Structure under the circuit board of a plug-in switch module; it also holds the front panel and two ejector levers.

Datum: middle of the board's rear edge, top face; y forward, z up. Millimetres.
- Board: 2.4 thick, 362 wide, narrowing to 345 ahead of y = 205. Its underside rests on 5.4 diameter M3 standoffs, 5 long, at (-167,232) (-64,232) (18,232) (72.5,232) (167,232) (-98.5,183.5) (171.5,144.5) (-168.5,117) (-95.5,120.5) (-17.5,84.5) (-103,41) (171.5,26) (-167,31) (55.5,46) (69,108); also x 70.7 and 122.9 at y 45.8 and 93.8, x 78.1 and 130.3 at y 117 and 165.
- Front panel: inner face y = 258.5; M3 screws at x ±174.4, z 4.7 and 25.4. Its lower flange starts at y = 242 and leaves the corners free outboard of a line from (±125.5,242) to (±151.5,255.5).
- Lever rivets: (±173.5,252), (±162.1,253.4), 4.4 neck. Each pivot takes up to 380 N along y.
- Underside z = -7.4, flush: contact fingers wipe it near the front.
- Mass below 0.9 kg; 20,000 a year.

One sheet can do all of this, so I fold the carrier from 1.2 mm zinc-coated steel, blanked in a die and bent on a brake. It weighs about 0.8 kg.

The floor has 23 holes for pressed-in standoffs. At the front corners it runs out into lugs for the levers. A gusset widens each lug's root from 19 to 45 mm, so 380 N causes only some 23 MPa of bending in the sheet's plane. The four rivet holes are countersunk from below, because fingers wipe there and the tails must end flush.

The wings rise 0.5 mm beside the narrowed board. Above it they step out 6 mm at 45 degrees, which brings the panel's screws close to its ends. Two tabs on each wing fold inward behind the panel, with 4.2 mm holes for press nuts.

Inside bend radii equal the thickness, and 1.5 mm reliefs end the bends. The wings also have three slots and two round holes each, and a sloped rear edge.

The part in FreeCAD (millimetres):

```python
"""Carrier."""

import FreeCAD as App
import Part
from FreeCAD import Vector
from math import cos, radians, sin, tan

BOARD_T = 2.4
SCREWS = [(-167, 232), (-64, 232), (18, 232), (72.5, 232), (167, 232), (-98.5, 183.5), (171.5, 144.5), (-168.5, 117),
          (-95.5, 120.5), (-17.5, 84.5), (-103, 41), (171.5, 26), (-167, 31), (55.5, 46), (69, 108)]
SHEET, BEND_R, RELIEF = 1.2, 1.2, 1.5
STANDOFF_L, STANDOFF_D = 5, 5.4
PAN_Z = -BOARD_T - STANDOFF_L + SHEET  # top of the carrier's floor and of the faceplate's lower flange
UNDER_Z = PAN_Z - SHEET
FACE_Y, FLANGE_Y = 258.5, 242
FRONT_Y = FACE_Y + SHEET
PAN_W, PAN_Y, SEAM = 355, 13.5, 0.5
LUG_X, LUG_OUT, GUSSET_X, GUSSET_Y = 152, 179, 126, 255  # the floor's two gusseted lugs carry the levers
WING_Y, WING_FRONT = 206, 237
WING_X, JOG, JOG_Z, WING_TOP = 173.6, 6, 4.5, 29.5
WING_SLOPE = [(WING_Y, 17), (239, WING_TOP)]
WING_SLOTS, WING_SLOT_W, WING_SLOT_RUN = [(212, 16.5), (221, 19.5), (230, 21.5)], 4, 4.5
WING_HOLES = [(245, 21, 11), (249, 9, 3)]
TAB_X, TAB_SCREW_X = 170.5, 174.4
NUT_HOLE = 4.2
TABS = [(-1, 9.5, 4.7), (21.5, WING_TOP, 25.4)]  # lower edge, upper edge, screw
PIVOT_X = 173.5
PIVOT_Y = 252
STOP_R, STOP_ANGLE = 11.5, 173  # from the pivot to a second rivet, which stops the open lever
RIVET_HOLE = 4.5
RIVET_SINK = 5.8
STOP_X, STOP_Y = PIVOT_X + STOP_R * cos(radians(STOP_ANGLE)), PIVOT_Y + STOP_R * sin(radians(STOP_ANGLE))
RIVETS = [(s * x, y) for x, y in ((PIVOT_X, PIVOT_Y), (STOP_X, STOP_Y)) for s in (1, -1)]
ASICS = [(96.8, 69.8), (104.2, 141)]
POST_PITCH = (52.2, 48)
POSTS = [(x + i * POST_PITCH[0] / 2, y + j * POST_PITCH[1] / 2) for x, y in ASICS for i in (-1, 1) for j in (-1, 1)]


def prism(outline, along):
    """Solid extruded from a closed outline."""
    return Part.Face(Part.makePolygon(outline + outline[:1])).extrude(along)


def rounded(solid, corners, along, radius):
    """Prism with the edges that start at the given corners of its outline filleted."""
    middles = [corner + along * 0.5 for corner in corners]
    edges = [e for e in solid.Edges if any(e.CenterOfMass.distanceToPoint(m) < 0.001 for m in middles)]
    return solid.makeFillet(radius, edges)


def bent(outline, inside, outside, along):
    """Sheet extruded from the outline of its section, with the inside and outside corners of its bends rounded."""
    sheet = prism(outline, along)
    sheet = rounded(sheet, inside, along, BEND_R)
    return rounded(sheet, outside, along, BEND_R + SHEET)


def carrier_floor():
    """Half of the floor, with a relief at each end of the wing's bend."""
    neck = WING_X - 2.5
    outline = [Vector(x, y, UNDER_Z) for x, y in (
        (0, PAN_Y), (PAN_W / 2, PAN_Y), (PAN_W / 2, WING_Y - RELIEF), (neck, WING_Y - RELIEF),
        (neck, WING_FRONT + RELIEF), (LUG_OUT, WING_FRONT + RELIEF), (LUG_OUT, FRONT_Y), (LUG_X, FRONT_Y),
        (LUG_X, GUSSET_Y), (GUSSET_X, FLANGE_Y - SEAM), (0, FLANGE_Y - SEAM),
    )]
    up = Vector(0, 0, SHEET)
    floor = rounded(prism(outline, up), [p for p in outline if p.x > WING_X], up, 2)
    inner_corner = Vector(neck, WING_FRONT + RELIEF, UNDER_Z)
    return rounded(floor, [inner_corner], up, 1)


def wing_slot(length):
    """Upright slot through a sheet that stands at the origin, across X."""
    r = WING_SLOT_W / 2
    s = length / 2 - r
    a, b = Vector(-SHEET, r, -s), Vector(-SHEET, r, s)
    c, d = Vector(-SHEET, -r, s), Vector(-SHEET, -r, -s)
    wire = Part.Wire([
        Part.LineSegment(a, b).toShape(),
        Part.Arc(b, Vector(-SHEET, 0, s + r), c).toShape(),
        Part.LineSegment(c, d).toShape(),
        Part.Arc(d, Vector(-SHEET, 0, -s - r), a).toShape(),
    ])
    return Part.Face(wire).extrude(Vector(2 * SHEET, 0, 0))


outer = WING_X + JOG
half = SHEET / 2
miter = half * tan(radians(22.5))  # shift of the jog's corners from the middle of the sheet to its sides

# Wing section, as x and z along its lower and upper sides
under = [Vector(x, WING_FRONT, z) for x, z in (
    (0, UNDER_Z), (WING_X + half, UNDER_Z), (WING_X + half, JOG_Z - miter),
    (outer + half, JOG_Z + JOG - miter), (outer + half, WING_TOP))]
upper = [Vector(x, WING_FRONT, z) for x, z in (
    (0, PAN_Z), (WING_X - half, PAN_Z), (WING_X - half, JOG_Z + miter),
    (outer - half, JOG_Z + JOG + miter), (outer - half, WING_TOP))]
wing = bent(
    under + upper[::-1],
    [upper[1], under[2], upper[3]],
    [under[1], upper[2], under[3]],
    Vector(0, WING_Y - WING_FRONT, 0),
)
wing_end = prism(
    [Vector(outer - half, y, z) for y, z in (
        (WING_FRONT, JOG_Z + JOG + RELIEF), (WING_FRONT + RELIEF, JOG_Z + JOG + RELIEF),
        (WING_FRONT + RELIEF, TABS[0][0]), (FACE_Y - 3, TABS[0][0]), (FACE_Y - 3, WING_TOP), (WING_FRONT, WING_TOP),
    )],
    Vector(SHEET, 0, 0),
)
carrier = carrier_floor().fuse(wing).fuse(wing_end)

# Tab section, as x and y along its outer and inner sides
tab_out = [Vector(x, y, 0) for x, y in ((outer + half, FACE_Y - 4), (outer + half, FACE_Y), (TAB_X, FACE_Y))]
tab_in = [Vector(x, y, 0) for x, y in (
    (outer - half, FACE_Y - 4), (outer - half, FACE_Y - SHEET), (TAB_X, FACE_Y - SHEET))]
for low, high, z in TABS:
    tab = bent(tab_out + tab_in[::-1], [tab_in[1]], [tab_out[1]], Vector(0, 0, high - low))
    tab = tab.translated(Vector(0, 0, low))
    nut_hole = Part.makeCylinder(NUT_HOLE / 2, SHEET, Vector(TAB_SCREW_X, FACE_Y, z), Vector(0, -1, 0))
    carrier = carrier.fuse(tab.cut(nut_hole))
carrier = carrier.removeSplitter()

slope = [Vector(outer - SHEET, y, z) for y, z in WING_SLOPE + [(WING_Y, WING_TOP)]]
carrier = carrier.cut(prism(slope, Vector(2 * SHEET, 0, 0)))
for y, z, d in WING_HOLES:
    carrier = carrier.cut(Part.makeCylinder(d / 2, 2 * SHEET, Vector(outer - SHEET, y, z), Vector(1, 0, 0)))

# Each slot runs down the wing and on into the jog
slot_low = JOG_Z + 3
for y, top in WING_SLOTS:
    carrier = carrier.cut(wing_slot(top - slot_low).translated(Vector(outer, y, (top + slot_low) / 2)))
    jog_slot = wing_slot(2 * WING_SLOT_RUN).rotated(Vector(0, 0, 0), Vector(0, 1, 0), 45)
    carrier = carrier.cut(jog_slot.translated(Vector(outer, y, JOG_Z + JOG)))
carrier = carrier.removeSplitter()
carrier = carrier.fuse(carrier.mirror(Vector(0, 0, 0), Vector(1, 0, 0))).removeSplitter()

for x, y in SCREWS + POSTS:
    carrier = carrier.cut(Part.makeCylinder(STANDOFF_D / 2, SHEET, Vector(x, y, UNDER_Z)))

# Rivet holes, countersunk from below
for x, y in RIVETS:
    place = Vector(x, y, UNDER_Z)
    carrier = carrier.cut(Part.makeCylinder(RIVET_HOLE / 2, SHEET, place))
    carrier = carrier.cut(Part.makeCone(RIVET_SINK / 2, RIVET_SINK / 2 - SHEET, SHEET, place))

result = carrier.removeSplitter()
Part.show(result)
```
